This is the front and top of a hollow arm that carries a mower's cutting head. A 5 mm floor and a 10 mm rear plate close the arm to a box.

Datum is the arm's pivot, at the shell's front face. A 40 mm pivot boss passes through the front. The rear plate's face is 215 mm behind the datum, and the floor's underside 18 mm below it. The floor runs from 118 to 498 mm outboard.

The head's bracket lies on the front face, held by four M12. They are 478 mm out and 80 up, 408 out and 70 up, 480 out and 10 up, and 416 out and 7 up. With the head folded, a link swings through the rear top corner at the arm's outer end, from 190 mm behind the front face.

The arm's cylinder can put 2.78 kN m on the box. Rain, mud and vibration; 20 a year.

Two walls from one folded sheet save a long weld, along the front top edge. The shell is 5 mm S355, laser-cut and bent once on an 8 mm radius.

The top slopes by 8.3 degrees. It is 42 mm above the pivot there and 115 mm above it at the outer end, so the front wall is deep where the four bracket bolts need room. The lower edge follows the floor, then dips by 14 mm round the pivot boss. That boss has a 40.2 mm hole; the bolts have 13.5 mm holes.

A notch of 30 x 30 mm in the rear outer corner of the top lets the link through with 5 mm to spare.

Where the floor begins, the closed box is 78 mm high and 215 wide. Counted with 5 mm walls all round, its section modulus is about 80,000 mm³, and 2.78 kN m give 35 MPa. The low stress leaves margin for the welds.

The part in FreeCAD (millimetres):

```python
"""Arm shell."""

import math

import FreeCAD as App
import Part
from FreeCAD import Vector

CLEAR = {3: 3.4, 4: 4.5, 6: 6.6, 8: 9, 10: 11, 12: 13.5, 16: 17.5}
SLIP = 0.2  # play of a welded boss or tube in its cut hole
ROOT = (-442, 345)
ARM_Y = (-600, -385)
ARM_T = 5
ARM_END, ARM_ROOT, ARM_FLOOR, ARM_SLOPE = (-940, 460), -410, 327, 8.3
BRACKET_BOLTS, BRACKET_EYE = [(-920, 425), (-850, 415), (-922, 355)], (-858, 352)
FOLD_Y = -380
LINK_T = 8
ROCKER_GAP = 44
X, Y, Z = Vector(1, 0, 0), Vector(0, 1, 0), Vector(0, 0, 1)


def outline(*corners):
    """A face from its corners, (x, y) or (x, y, radius)."""
    points, arcs = [Vector(c[0], c[1], 0) for c in corners], []
    for k, (corner, p) in enumerate(zip(corners, points)):
        if len(corner) < 3:
            arcs.append((p, None, p))
            continue
        a, b = (points[k - 1] - p).normalize(), (points[(k + 1) % len(points)] - p).normalize()
        half, r = a.getAngle(b) / 2, corner[2]
        middle = p + (a + b).normalize() * (r / math.sin(half) - r)
        arcs.append((p + a * (r / math.tan(half)), middle, p + b * (r / math.tan(half))))
    edges = []
    for (start, middle, stop), following in zip(arcs, arcs[1:] + arcs[:1]):
        if middle is not None:
            edges.append(Part.Arc(start, middle, stop).toShape())
        edges.append(Part.LineSegment(stop, following[0]).toShape())
    return Part.Face(Part.Wire(edges))


def hole(d, x, z, depth):
    return Part.makeCylinder(d / 2, depth, Vector(x, 0, z), Y)


def arm_top(x):
    return ARM_END[1] - (x - ARM_END[0]) * math.tan(math.radians(ARM_SLOPE))


c, s = math.cos(math.radians(ARM_SLOPE)), math.sin(math.radians(ARM_SLOPE))
slope = App.Placement(
    Vector(0, 0, arm_top(ROOT[0]) - ROOT[1]),
    App.Rotation(-Y, Vector(s, 0, c), Vector(-c, 0, s), "ZXY"),
)
end, root, floor = ARM_END[0] - ROOT[0], ARM_ROOT - ROOT[0], ARM_FLOOR - ROOT[1]
length = -end / c
width = ARM_Y[1] - ARM_Y[0]

# from the pivot, on its front face
section = outline(
    (0, -180), (0, 0, 8 + ARM_T), (-width, 0),
    (-width, -ARM_T), (-ARM_T, -ARM_T, 8), (-ARM_T, -180),
)
section.translate(Z * -30)
shell = section.extrude(Z * (length + 30)).transformed(slope.toMatrix())

below = outline(
    (end - 40, floor), (-75, floor, 40), (-30, floor - 14, 40),
    (root + 10, floor - 14), (root + 10, -250), (end - 40, -250),
)
below.rotate(Vector(0, 0, 0), X, 90)
below = below.extrude(Y * 10)

# for the link, with the head folded
notch_end = ARM_Y[0] - FOLD_Y + ROCKER_GAP / 2 + LINK_T + 5
notch = Part.makeBox(notch_end + width + 1, 20, 40, Vector(-width - 1, -10, length - 30))
notch = notch.transformed(slope.toMatrix())

holes = [hole(40 + SLIP, 0, 0, 6)]
holes += [hole(CLEAR[12], x - ROOT[0], z - ROOT[1], 6) for x, z in (*BRACKET_BOLTS, BRACKET_EYE)]

for tool in (below, notch, *holes):
    shell = shell.cut(tool)

result = shell.removeSplitter()
Part.show(result)
```
